In a robot's ankle a 50 mm sleeve passes through a cross and carries a bearing at each end. I need the piece that pulls this stack together from the front, on the sleeve's M50 × 1.5 thread.

It bears on a ball bearing, 50 × 65 × 7 mm, whose inner ring ends at 55 mm diameter. The outer ring begins at 55.4 mm and must turn freely. Sensors reach in close to the sleeve from 7.5 mm ahead of the bearing's face. A key takes the joint's torque, so this piece sees only clamping force and up to 940 N along the axis. Technicians must be able to undo it from the front with a hand tool. Make four a year.

The clamping face may touch only the inner ring, so it ends at 55 mm. There the nut steps back square by 1 mm, and only then widens to 60 mm. A plain slope over that width would be too shallow: at 55.4 mm, where the outer ring begins, it would leave only 0.2 × 1 / 2.5 = 0.08 mm, and the bearing's axial play can take up nearly all of that, so the ring might rub. The step leaves the full 1 mm.

It is 6 mm thick. That gives about four turns of thread and leaves 1.5 mm to the sensors. The 940 N is small for a thread of this diameter, so 7075 will do, turned from bar. The thread and the clamping face are cut in one chucking, because a face out of square would tilt the bearing's ring.

For the hand tool I drill four 2.5 mm holes, 4 mm deep, in the front face on a 55 mm circle for a pin spanner.

CAD program (OpenSCAD, mm):

```openscad
// Sleeve nut. M50 x 1.5, for a pin spanner: it draws both inner rings, their spacers and the cross against the sleeve's shoulder.

$fn = 192;

LEAD_IN = 0.5;
EDGE_BREAK = 0.3;
GAP = 1;  // between pieces that pass each other

ROLLER_BORE = 50;  // crossed roller bearing CRBS 508, 50 x 66 x 8, sealed
IDLER_SPLIT = 55;  // ball bearing 6810-2Z C3, 50 x 65 x 7
SLEEVE_NUT_D = 60;
SLEEVE_NUT_T = 6;
SPANNER_HOLE = [2.5, 4];  // diameter, depth

eps = 0.01;

module bolt_circle(d, count, first = 0) {
    for (k = [0 : count - 1])
        rotate(first + 360 * k / count)
            translate([d / 2, 0, 0])
                children();
}

module drill(d, depth) {
    translate([0, 0, -depth])
        cylinder(d = d, h = depth + eps);
}

module nut_section() {
    bore_r = ROLLER_BORE / 2;
    nut_r = SLEEVE_NUT_D / 2;
    mouth = EDGE_BREAK;

    polygon([
        [bore_r, mouth],
        [bore_r + mouth, 0],
        [IDLER_SPLIT / 2, 0],
        [IDLER_SPLIT / 2, GAP],  // a square step clears the outer ring
        [nut_r, GAP],
        [nut_r, SLEEVE_NUT_T - LEAD_IN],
        [nut_r - LEAD_IN, SLEEVE_NUT_T],
        [bore_r + mouth, SLEEVE_NUT_T],
        [bore_r, SLEEVE_NUT_T - mouth]
    ]);
}

module nut() {
    difference() {
        rotate_extrude()
            nut_section();

        translate([0, 0, SLEEVE_NUT_T])
            bolt_circle((ROLLER_BORE + SLEEVE_NUT_D) / 2, 4, 45)
                drill(SPANNER_HOLE[0], SPANNER_HOLE[1]);
    }
}

nut();
```
